Three bolted stacks hold the live bars of a 480 V wall panelboard, and this insulator closes each stack, filling the 69.9 mm between the outermost bar and an earthed steel angle. A 3/8 in bolt on its axis clamps the stack through a 10.5 mm hole in the angle, while the next insulator sends a spigot, 19.6 mm across and tapering 0.6° a side, through a 20 mm hole in the 6 mm bar and 22 mm beyond it; copper straps on the bar begin 24 mm in front of the axis. Bar and earthed metal, the bolt included, need 25.4 mm between them over any surface, a fault pushes 1.9 kN/m on 0.34 m of bar along the axis (0.65 kN), the hall reaches 40 °C beside a shaking compressor, and we need 9,000 a year.

The bolt is the difficult neighbour: it is earthed and runs only 5 mm inside the edge of the bar's hole. A plain end face would leave just that distance. I therefore give the bar end a socket, 19.9 mm wide at its mouth and 23 mm deep, that swallows the spigot. The path to the bolt is then 22 mm along the spigot and about 4 mm across its end, some 26 mm. The spare 1 mm of depth keeps the clamping force on the end face and off the spigot's tip.

It is moulded in BMC, which insulates and bears the clamping. The thinnest ring, round the socket's mouth, has 780 mm², so the fault adds only 0.8 MPa.

The mould parts at mid-length, in a rib 42 mm across that still clears the straps. From there the outside tapers by 0.7° and the bore by 0.6°. The bore is 10.5 mm at its narrowest, which passes the bolt.

CAD program (CadQuery, mm):

```python
"""Long spacer."""

import math
import cadquery as cq

DRAFT = 0.6
CLEAR_38 = 10.5
BAR_T = 6
LONG_SPACER = 69.9
SPACER_D = 38
SPIGOT_D = 19.6
SPIGOT_L = 28
SPACER_RIB = (2, 8)

length = LONG_SPACER

lean, r, bore, mid = math.tan(math.radians(DRAFT)), SPACER_D / 2, CLEAR_38 / 2, length / 2
nest = SPIGOT_L - BAR_T + 1
crest, root = r + SPACER_RIB[0], mid - SPACER_RIB[1] / 2
lower = [(r - mid * lean, 0), (r, root), (crest - 0.2, root + 0.5)]
outside = [*lower, (crest, mid), *((x, length - z) for x, z in reversed(lower))]
mouth = [
    (bore + (mid - nest) * lean, nest),
    (SPIGOT_D / 2 + 0.15 - nest * lean, nest),
    (SPIGOT_D / 2 + 0.15, 0),
]

insulator = (
    cq.Workplane("XZ")
    .polyline([*outside, (bore + mid * lean, length), (bore, mid), *mouth])
    .close()
    .revolve(360, (0, 0, 0), (0, 1, 0))
)

result = insulator
```
